Please design the thumb lever that reverses a ratchet wrench. It swings 32° either side of the handle's line, and its detent takes about 0.25 N m to overcome. Gloved thumbs, rain and grit; 6,000 a year.

The lever lies in a recess in the head's top face. Depths are from the recess floor, down the lever's axis:

- 0 to 13.7 mm: 8 mm bore in the head, to be sealed near the top by a 6 × 1 mm O-ring.
- 14.0 to 22.4 mm: a switch plate that the lever must turn. Its hole is 8 mm, with two flats 6.55 mm apart, parallel to the handle at mid throw.
- 22.4 to 23.1 mm: a DIN 6799 size 5 clip, which keeps plate and lever in.
- 23.7 to 27 mm: a 6 mm blind bearing in the cover.

The recess has 10 mm of room round the axis and widens towards the handle at 28° each side. The lever goes in from above.

With only 0.25 N m to carry, strength is no issue, and zinc die casting makes paddle, stem and flats in one shot. Steel would need much more cutting for the same shape.

The paddle reaches 24.7 mm from the axis, so the thumb needs about 12 N at 20 mm. It runs 0.2 mm above the recess floor and is 3.5 mm thick, with a raised rib for a glove to push. Its sides have 3° of draft.

The stem is 7.85 mm. Its flats are 6.4 mm apart at the top and taper slightly to the foot, so they leave the die and enter the plate easily. The stem must be cast with a taper to leave the die, and grooves round it would lock it in, so the stem is turned afterwards, with grooves for O-ring and clip and a 5.85 mm foot.

A tapered core, 3 mm at the foot and 26.7 mm long, keeps the stem's wall even. That slender core pin will wear and is a spare part of the die. Black paint finishes the lever.

The model, in CadQuery:

```python
"""Lever. With stock: as cast, before the stem is turned.

z runs up the lever's axis, with the recess floor at z = 14.5; x runs along the paddle.
"""

import math
import cadquery as cq

PLAY = 0.1
RECESS_Z = 14.5
STEM_D = 8
SWITCH_Z = -6.2
FOOT_D = 6
SWITCH_T = 1.5
CAM_TOP = 0.5
PADDLE_R = 8
TIP_R = 3.2
TIP_X = 21.5
PADDLE_T = 3.5
DOME_R, DOME_H, RIB_X, RIB_R = 5, 1.5, 10.5, 1.9
RING_Z = 13.1
RING_D = 6.2
RING_W = 1.4
CORE_D = 3
FLATS, FLATS_DRAFT, CLIP_D, CLIP_T, FOOT_Z = 6.4, 0.12, 5, 0.7, -12  # flats, and groove for DIN 6799 5
PADDLE_Z = RECESS_Z + 2 * PLAY
SWITCH_TOP = SWITCH_Z - 2 * PLAY
SWITCH_UNDER = SWITCH_TOP - SWITCH_T
CAM_POCKET_Z = CAM_TOP + 3 * PLAY
LEVER_GROOVES = [(RING_D, RING_Z - RING_W / 2, RING_W), (CLIP_D, SWITCH_UNDER - CLIP_T - 0.05, CLIP_T + 0.05), (FOOT_D - 1.5 * PLAY, FOOT_Z, SWITCH_UNDER - FOOT_Z)]


def polar(r, angle, x=0, y=0):
    return x + r * math.cos(math.radians(angle)), y + r * math.sin(math.radians(angle))


def ball_track(d, a, length):
    """The room that a ball needs to roll from a, along x."""
    r = d / 2
    return (
        cq.Workplane("XZ", origin=a)
        .moveTo(-r, 0)
        .threePointArc(polar(r, 135), (0, r))
        .lineTo(length, r)
        .threePointArc(polar(r, 45, length), (length + r, 0))
        .close()
        .revolve(360, (0, 0, 0), (1, 0, 0))
    )


def make_paddle():
    top = PADDLE_Z + PADDLE_T
    normal = math.degrees(math.acos((PADDLE_R - TIP_R) / TIP_X))
    paddle = (
        cq.Workplane("XY", origin=(0, 0, PADDLE_Z))
        .moveTo(*polar(PADDLE_R, -normal))
        .lineTo(*polar(TIP_R, -normal, TIP_X))
        .threePointArc((TIP_X + TIP_R, 0), polar(TIP_R, normal, TIP_X))
        .lineTo(*polar(PADDLE_R, normal))
        .threePointArc((-PADDLE_R, 0), polar(PADDLE_R, -normal))
        .close()
        .extrude(PADDLE_T, taper=3)
        .faces(">Z")
        .edges()
        .fillet(0.8)
    )
    ball_r = (DOME_R**2 + DOME_H**2) / (2 * DOME_H)
    middle = (DOME_R / 2, top + DOME_H - ball_r + math.sqrt(ball_r**2 - (DOME_R / 2) ** 2))
    dome = (
        cq.Workplane("XZ")
        .moveTo(0, top)
        .lineTo(DOME_R, top)
        .threePointArc(middle, (0, top + DOME_H))
        .close()
        .revolve(360, (0, 0, 0), (0, 1, 0))
    )
    rib = ball_track(2 * RIB_R, (RIB_X, 0, top - 0.2), TIP_X - RIB_X)
    return paddle.union(dome).union(rib)


stock = 0

# Cored stem with flats, grooves and foot
stem = (STEM_D - 1.5 * PLAY) / 2
foot = cq.Vector(0, 0, FOOT_Z)
if stock:
    shank = cq.Workplane(obj=cq.Solid.makeCone(stem + stock, stem + 2 * stock, PADDLE_Z - FOOT_Z, foot))
else:
    shank = cq.Workplane("XY", origin=(0, 0, FOOT_Z)).circle(stem).extrude(PADDLE_Z - FOOT_Z)
core = cq.Workplane(obj=cq.Solid.makeCone(CORE_D / 2, CORE_D / 2 - 0.35, PADDLE_Z - FOOT_Z, foot))
flat = (
    cq.Workplane("YZ")
    .polyline([(FLATS / 2 - FLATS_DRAFT, FOOT_Z), (STEM_D, FOOT_Z), (STEM_D, CAM_POCKET_Z), (FLATS / 2, CAM_POCKET_Z)])
    .close()
    .extrude(STEM_D, both=True)
)
lever = make_paddle().union(shank).cut(core).cut(flat).cut(flat.mirror("XZ"))
if not stock:
    for d, z, width in LEVER_GROOVES:
        groove = cq.Workplane("XY", origin=(0, 0, z)).circle(d / 2 + STEM_D).circle(d / 2).extrude(width)
        lever = lever.cut(groove)

result = lever
```
